Each side of a robot mower's top needs a bare metal rail that a sprung contact in the dock presses on with 3 N, to pass 2 A at 25.2 V. The datum is a line through two M4 threaded inserts inside the housing, 82 mm apart, whose seats face down; the housing's outer wall stands 12 mm outboard, with a slot of 8.2 x 4.3 mm opposite each insert, its middle 0.8 mm below the seats, and a support rib ends 17.5 mm outboard. The contact is 14 mm wide, touches 21.5 mm outboard of the datum and may land anywhere over 45 mm of length, in rain and at every docking; 100,000 rails are needed a year.

A staple of 4 mm rod does it all in one piece: its back is the contact surface, and its legs go through the wall to the screws. A pressed strip would have sharp edges for the contact to catch on.

Stainless 304 stays bright under the rubbing contact. It conducts poorly, but about 0.1 m of this rod has 6 milliohms, so 2 A heats it by only 0.02 W.

The legs stand 82 mm apart. With bends of 5 mm radius, 72 mm of the back is straight, enough for a 14 mm contact that wanders 45 mm. The support rib touches the back from inside, so a knock doesn't bend it.

Each leg's end is coined flat over 10 mm, to 1.6 x 7.8 mm, which is the rod's own cross-section, and pierced 4.3 mm for its screw. The flat passes the slot, so the rail goes in from outside with nothing welded on.

The model, in FreeCAD:

```python
"""Charging rail. A staple of rod; its back lies on the x axis and its legs point to -z. Their ends are coined flat and pierced.
Outboard is +z, and the brief's datum, the line through the inserts, lies at z = -19.5."""

import math
import FreeCAD as App
import Part
from FreeCAD import Vector

RAIL_X0 = 258
RAIL_X1 = 340
RAIL_D, RAIL_BEND, RAIL_LEG, RAIL_FLAT, RAIL_HOLE, RAIL_HOLE_AT = 4, 5, 24, 10, 4.3, 4.5
RAIL_FLAT_T = 0.4 * RAIL_D
RAIL_FLAT_W = 1.96 * RAIL_D


def rounded_rectangle(width, height, radius, center):
    """A closed wire parallel to the XY plane, centred on the given point."""
    a, b = width / 2, height / 2
    c, d = a - radius, b - radius
    m = radius * math.sqrt(0.5)

    def p(x, y):
        return center + Vector(x, y, 0)

    curves = [
        Part.LineSegment(p(-c, -b), p(c, -b)),
        Part.Arc(p(c, -b), p(c + m, -d - m), p(a, -d)),
        Part.LineSegment(p(a, -d), p(a, d)),
        Part.Arc(p(a, d), p(c + m, d + m), p(c, b)),
        Part.LineSegment(p(c, b), p(-c, b)),
        Part.Arc(p(-c, b), p(-c - m, d + m), p(-a, d)),
        Part.LineSegment(p(-a, d), p(-a, -d)),
        Part.Arc(p(-a, -d), p(-c - m, -d - m), p(-c, -b)),
    ]
    return Part.Wire([curve.toShape() for curve in curves])


def circle(center):
    """The rod's section, square to z."""
    return Part.Wire([Part.Circle(center, Vector(0, 0, 1), RAIL_D / 2).toShape()])


half, flat = (RAIL_X1 - RAIL_X0) / 2, RAIL_FLAT - RAIL_LEG
shoulder = flat + 1.2 * RAIL_D

rail = Part.makeCylinder(RAIL_D / 2, 2 * (half - RAIL_BEND), Vector(-half + RAIL_BEND, 0, 0), Vector(1, 0, 0))
pieces = []
holes = []
for side in (-1, 1):
    x = side * half
    # bend and straight leg
    section = Part.Face(circle(Vector(x, 0, -RAIL_BEND)))
    pieces.append(section.revolve(Vector(x - side * RAIL_BEND, 0, -RAIL_BEND), Vector(0, -side, 0), 90))
    pieces.append(Part.makeCylinder(RAIL_D / 2, -RAIL_BEND - shoulder, Vector(x, 0, shoulder)))
    # coined end
    end = rounded_rectangle(RAIL_FLAT_W, RAIL_FLAT_T, 0.3, Vector(x, 0, flat))
    pieces.append(Part.makeLoft([end, circle(Vector(x, 0, shoulder))], True))
    pieces.append(Part.Face(end).extrude(Vector(0, 0, -RAIL_FLAT)))
    holes.append(Part.makeCylinder(RAIL_HOLE / 2, 2 * RAIL_D,
                                   Vector(x, -RAIL_D, RAIL_HOLE_AT - RAIL_LEG), Vector(0, 1, 0)))

for piece in pieces:
    rail = rail.fuse(piece)
for hole in holes:
    rail = rail.cut(hole)

result = rail
Part.show(result)
```
